- Protects the edge of an incubator's glass door where a spring catch rides over it. One goes on the top edge and one on the bottom: 6,000 a year.
- Datum: the corner between that edge and the door's free side.
- The glass is toughened, 5 mm thick, with 0.5 mm bevels. It can't be drilled there, and a knock on its bare edge could shatter it.
- The catch is a steel leaf 12 mm wide, centred 10 mm from the free side. At each opening and closing it slides across the edge, between front and back. It presses with up to about 9 N, an estimate to be tested.
- The recess round the door leaves 7 mm beyond the edge, which the catch shares.
- A handle strip covers both faces of the glass along the free side, from 6 mm below the edge.
- It meets 80 °C, water and 70% ethanol.

Hard steel must not rub on the bare edge of toughened glass, so a thin steel clip goes between them. It is cut by laser from 0.5 mm stainless 304, folded into a U and tumbled smooth. Bonding holds it, as the glass can't be drilled.

Glass sold as 5 mm may be 4.8 to 5.2 mm thick. A U of the nominal 5 mm would be up to 0.2 mm too narrow to seat, and would leave a nominal pane no room for adhesive on its faces. So the U is 5.4 mm wide inside, which leaves 0.1 to 0.3 mm on each face. Its web stands 0.5 mm off the edge, which leaves room for adhesive and keeps the inner bends off the bevels. It then rises only 1 mm from the glass, so the catch keeps 6 of the 7 mm.

Each bend is 0.5 mm in radius inside and 1 mm outside. The leaf slides over this round corner instead of a cut edge.

The legs reach 5.5 mm down the faces and stop 0.5 mm short of the handle strip. The clip is 58 mm long and starts at the glass's free side, so it covers the leaf's full width. It is symmetrical, and the same part fits top and bottom.

The model, in build123d:

```python
"""Glass striker. A clip, bonded over the pane's edge, on which the catch rides."""

from build123d import *

PANE_T, BOND = 5, 0.2  # nominal glass, which may be 4.8 to 5.2, and the room for adhesive on each of its faces
STRIKER_L, STRIKER_T, STRIKER_LAP = 58, 0.5, 5.5


def section(plane, points, t, radius):
    """The cut through a sheet whose middle runs through points."""
    with BuildSketch(plane) as cut:
        with BuildLine():
            FilletPolyline(*points, radius=radius)
        trace(line_width=t)
    return cut.sketch


def folded(plane, points, span, t, inside=1):
    """A strip over span across plane, bent at an inside radius of so many thicknesses."""
    with BuildPart() as strip:
        extrude(section(plane.offset(span[0]), points, t, (inside + 0.5) * t), span[1] - span[0], dir=plane.z_dir)
    return strip.part


y, z = (PANE_T + STRIKER_T) / 2 + BOND, 1.5 * STRIKER_T

result = folded(Plane.YZ, [(-y, -STRIKER_LAP), (-y, z), (y, z), (y, -STRIKER_LAP)], (0, STRIKER_L), STRIKER_T)
```
